- The inner side of a hollow front pillar, beside a machine's hood opening. It covers the pillar's side toward the opening and carries fittings; the pillar stays open at the back, toward the machine's inside. The same part also serves diagonally opposite, at the rear.
- Datum: depth from the pillar's front face, height from the floor.
- Opening edge: upright above 908 mm; between 908 and 858 it moves 30 mm toward the middle, then drops upright to a floor sheet at 826.5.
- The 1.5 mm front skin rolls into the roof with an 18.5 mm inside radius; the roof's underside is at 1,323.5.
- Light-curtain bar, inside the pillar: lens strip 147 x 7 mm, centred 20 deep and 993 high; M4 threads 36 deep, 60 above and below that centre.
- Two hood stops, 13 deep, at 1,085 and 1,285, each with two M3 screws 18 apart.
- Gas strut: 60 N, on an M5 pin 40 deep, 1,250 high. A separate pad holds its thread.
- 600 a year.

This wall follows the opening's edge and holds three kinds of fitting, so it is a strip of 3 mm DC01, laser-cut and given two shallow folds of about 31 degrees. It is welded to the pillar's skin and powder coated.

The 3 mm thickness is for the threads: the hood stops' M3 screws get six turns without nuts, which would have to be held blind, round the strip's rear edge. The strip runs from the skin to 55 mm deep, 15 mm past the strut's pin. The front top corner is rounded to 18.5 mm to fit inside the rolled skin.

An upright slot of 148 x 8 mm lets the lens strip in with half a millimetre on each side. Two 4.5 mm holes take the bar's screws from the open side. At the strut, a 6.6 mm hole lies behind the pad's M5 thread. In the rear position the slot is idle; I accept that to keep one part in place of two.

CAD program (build123d, mm):

```python
"""Left cheek."""

from functools import cache
from build123d import *

UP = (0, 0, 1)
RIGHT = (1, 0, 0)
BACK = (0, 1, 0)
CUT = Mode.SUBTRACT
CLEARANCE = {2: 2.4, 3: 3.4, 4: 4.5, 5: 5.5, 6: 6.6, 8: 9, 10: 11}


def grid(xs, ys, zs):
    """Every point that has one of the given x, y and z."""
    xs, ys, zs = (v if isinstance(v, (list, tuple)) else [v] for v in (xs, ys, zs))
    return [(x, y, z) for x in xs for y in ys for z in zs]


def both(half, middle=0):
    return middle - half, middle + half


FACE = 550
TOP = 1325
SEAM = 825
SHEET = 1.5
EDGE = 20
RECESS = 335
OPENING = 365
FLARE = (858, 908)  # the opening widens between these heights
CHEEK = 55
CHEEK_T = 3
PANE = 5
STRUT_FOOT = (-510, 1250)
HOOD_STOP_Z, FITTING_HOLES = (1085, 1285), grid(0, both(9), 0)
BANK_Z = 835
SLOT_DEEP = 2
FEEDER_HIGH = 84
GUARD_GAP = 3
FEEDER_TOP = BANK_Z - SLOT_DEEP + FEEDER_HIGH
CURTAIN_FIELD = 140
CURTAIN_SLOT = 8
CURTAIN_Y, CURTAIN_Z, CURTAIN_HOLES = 20 - FACE, FEEDER_TOP + 2 * GUARD_GAP + CURTAIN_FIELD / 2, grid(16, both(60), 0)  # ISO 13855: 140 or more ahead of the head


def facing(points, way=UP, lift=0):
    """Places at the points whose z looks along way, lifted along it; on a wall their y is up."""
    across = Vector(RIGHT) if way[2] else Vector(UP).cross(Vector(way))
    return [Location(Plane(Vector(p) + Vector(way) * lift, across, way)) for p in points]


def sketch(plane, corners):
    """A closed outline through corners (u, v) or (u, v, radius)."""
    with BuildSketch(plane) as s:
        Polygon(*[c[:2] for c in corners], align=None)
        for u, v, radius in (c for c in corners if len(c) > 2 and c[2]):
            fillet(s.vertices().sort_by_distance((u, v, 0))[0], radius)
    return s.sketch


def prism(axis, corners, span, mode=Mode.ADD):
    """An outline in (y, z), (x, z) or (x, y), extruded along axis "x", "y" or "z", or along a plane's normal, over span."""
    if isinstance(axis, Plane):
        plane, way = axis.offset(min(span)), axis.z_dir
    else:
        plane, way = {"x": (Plane.YZ.offset(min(span)), RIGHT), "y": (Plane.XZ.offset(-min(span)), BACK), "z": (Plane.XY.offset(min(span)), UP)}[axis]
    extrude(sketch(plane, corners), abs(span[1] - span[0]), dir=way, mode=mode)


def rod(points, way, d, span, mode=Mode.ADD):
    """Cylinders at the points, over span along way."""
    with Locations(*facing(points, way, min(span))):
        Cylinder(d / 2, abs(span[1] - span[0]), align=(Align.CENTER, Align.CENTER, Align.MIN), mode=mode)


def slots(plane, centres, length, width, span, turn=0):
    with BuildSketch(plane.offset(span[0])) as s:
        with Locations(*centres):
            SlotOverall(length, width, rotation=turn)
    extrude(s.sketch, span[1] - span[0], mode=CUT)


def folded(axis, path, t, span, mode=Mode.ADD):
    """Sheet of thickness t to the left of a path, bent at each corner to its inside radius (t if none is given), and as wide as span."""
    ways = [(Vector(*b[:2]) - Vector(*a[:2])).normalized() for a, b in zip(path, path[1:])]
    near, far = [], []
    for k, corner in enumerate(path):
        before, after = ways[max(k - 1, 0)], ways[min(k, len(ways) - 1)]
        out = Vector(*corner[:2]) + Vector(UP).cross(before + after) * (t / (1 + before.dot(after)))
        turn, r = before.cross(after).Z, corner[2] if len(corner) > 2 else t
        near.append((*corner[:2], turn and r + t * (turn > 0)))
        far.append((out.X, out.Y, turn and r + t * (turn < 0)))
    prism(axis, near + far[::-1], span, mode)


def cheek(hand):
    """The inner face of a pillar. x runs from the opening's edge toward the middle (times hand), y back from the pillar's face."""
    flare = hand * (OPENING - RECESS)
    folded("y", [(flare, SEAM + SHEET), (flare, FLARE[0]), (0, FLARE[1]), (0, TOP - SHEET)][::hand], CHEEK_T, (SHEET, CHEEK))
    prism("x", [(SHEET, TOP - EDGE - 1), (SHEET, TOP - SHEET, EDGE - SHEET), (EDGE + 1, TOP - SHEET), (EDGE + 1, TOP), (0, TOP), (0, TOP - EDGE - 1)], both(5), CUT)
    rod(grid(0, PANE + 8, [z + dz for z in HOOD_STOP_Z for _, dz, _ in FITTING_HOLES]), RIGHT, 3, both(CHEEK_T), CUT)
    rod(grid(0, FACE + STRUT_FOOT[0], STRUT_FOOT[1]), RIGHT, CLEARANCE[6], both(CHEEK_T), CUT)
    slots(Plane.YZ, [(FACE + CURTAIN_Y, CURTAIN_Z)], CURTAIN_FIELD + CURTAIN_SLOT, CURTAIN_SLOT, both(CHEEK_T), 90)  # the light curtain looks through the front pair
    rod([(0, FACE + CURTAIN_Y + y, CURTAIN_Z + z) for y, z, _ in CURTAIN_HOLES], RIGHT, CLEARANCE[4], both(CHEEK_T), CUT)


@cache
def make_left_cheek():
    with BuildPart() as p:
        cheek(1)
    return p.part


result = make_left_cheek()
```
